- Houses a machine's air controls on the outer face of an upright.
- Datum: the upright's centreline and the bridge's top; y rearward, heights downward. The upright is 110 wide.
- Three M4 posts end 65 mm from the upright's face: y 0 at 180 and 115 down, y 18 at 25 down.
- Read and set from the front: a gauge (neck 38, bezel 43, 34 deep) and a regulator (neck 28, body 34 square). Between them, a blank place shut by a snap-in plug for a 10 mm hole.
- Inside: a solenoid valve, 27 x 111 x 18 and 43 high at its plug, with two M3 screws through it, and its tube elbows.
- Tubes: supply from the rear, three outlets upward, all through M10 unions. One cable from above, in a rubber grommet for a 12 mm hole.
- Room: no wider than the upright, no higher than the bridge, 75 mm outward.
- About 0.5 kg inside; hands push and turn the knob.
- 300 a year.

The upright itself can be the back wall, so the box is a pan that opens toward it: one piece of 1.5 mm steel, folded on four sides, 90 x 195 mm and 66.5 deep. With the floor on the 65 mm posts, the rims just meet the upright. Three screws through the floor release the whole box outward, with everything still mounted in it.

Steel of this gauge keeps the front wall firm while the knob is turned. The gauge's hole, 38.4 mm, and the regulator's, 28.4, lie 97 mm apart, which leaves room for bezel, knob and fingers. A 10 mm hole lies between them.

The outlets and the cable leave through the top, and the supply enters low at the rear, so no tube crosses the dials. The solenoid valve hangs on the floor by two screws in 3.4 mm holes, 16 mm apart. Corners are left open, so the four folds need no welding.

The model, in CadQuery:

```python
"""Air box.

Origin: the middle of the floor's outer face, 5 mm behind the upright's centreline, 97.5 below the bridge's top
and 66.5 out from the upright's face. x points rearward, y up and z toward the upright.
"""

import cadquery as cq

CLEAR = {2.5: 2.9, 3: 3.4, 4: 4.5, 5: 5.5, 6: 6.6, 8: 9}
BOX_D, BOX_H, BOX_W, BOX_T, BOX_Y, BOX_Z = 90, 195, 66.5, 1.5, 515, 487.5
GAUGE_Y, BLANK_Y, REGULATOR_Y, DIAL_Z = 47, 0, -50, 34
BOX_OUTLETS, BOX_GROMMET = ((-15, 18), (28, 22), (28, 44)), (-15, 45)
BOX_INLET_Y, SOLENOID_AT, SOLENOID_SCREWS = -78, (13, 20), (9, (-8, 8))
BOX_POSTS = ((510, 405), (510, 470), (528, 560))  # y and z on the machine, as are BOX_Y and BOX_Z: the upright's centreline is at y 510, the bridge's top at z 585


def fold(plane, span, run, height, t):
    """A floor with two opposite sides folded up, the sides running further than the bends."""
    s, r = span / 2, 2 * t
    channel = (
        cq.Workplane(plane)
        .moveTo(-s, height)
        .lineTo(-s, r)
        .tangentArcPoint((r - s, 0), relative=False)
        .lineTo(s - r, 0)
        .tangentArcPoint((s, r), relative=False)
        .lineTo(s, height)
        .lineTo(s - t, height)
        .lineTo(s - t, r)
        .tangentArcPoint((s - r, t), relative=False)
        .lineTo(r - s, t)
        .tangentArcPoint((t - s, r), relative=False)
        .lineTo(t - s, height)
        .close()
        .extrude(run / 2 - 2.5 * t, both=True)
    )
    walls = (
        cq.Workplane(plane)
        .pushPoints([(side * (s - t / 2), (height + 2.5 * t) / 2) for side in (-1, 1)])
        .rect(t, height - 2.5 * t)
        .extrude(run / 2 - 1.2 * t, both=True)
    )
    return channel.union(walls)


def pan(width, length, height, t):
    """A sheet with its four sides folded up at a radius of one thickness; the corners are relieved and left open."""
    return fold("XZ", width, length, height, t).union(fold("YZ", length, width, height, t))


def drill(face, places, d, depth):
    return face.pushPoints(places).circle(d / 2).extrude(depth)


FLOOR = cq.Workplane("XY")
FRONT = cq.Workplane("YZ", origin=(-BOX_D / 2, 0, 0))
REAR = cq.Workplane("YZ", origin=(BOX_D / 2, 0, 0))
TOP = cq.Workplane("XZ", origin=(0, BOX_H / 2, 0))

BOX_SCREWS = [(y - BOX_Y, z - BOX_Z) for y, z in BOX_POSTS]
SOLENOID_HOLES = [(SOLENOID_AT[0] + SOLENOID_SCREWS[0], SOLENOID_AT[1] + y) for y in SOLENOID_SCREWS[1]]

box = pan(BOX_D, BOX_H, BOX_W, BOX_T)
for y, d in zip((GAUGE_Y, BLANK_Y, REGULATOR_Y), (38.4, 10, 28.4)):
    box = box.cut(drill(FRONT, [(y, DIAL_Z)], d, BOX_T))
box = (
    box.cut(drill(TOP, BOX_OUTLETS, 10.3, BOX_T))
    .cut(drill(REAR, [(BOX_INLET_Y, DIAL_Z)], 10.3, -BOX_T))
    .cut(drill(TOP, [BOX_GROMMET], 12, BOX_T))
    .cut(drill(FLOOR, BOX_SCREWS, CLEAR[4], BOX_T))
    .cut(drill(FLOOR, SOLENOID_HOLES, CLEAR[3], BOX_T))
)

result = box
```
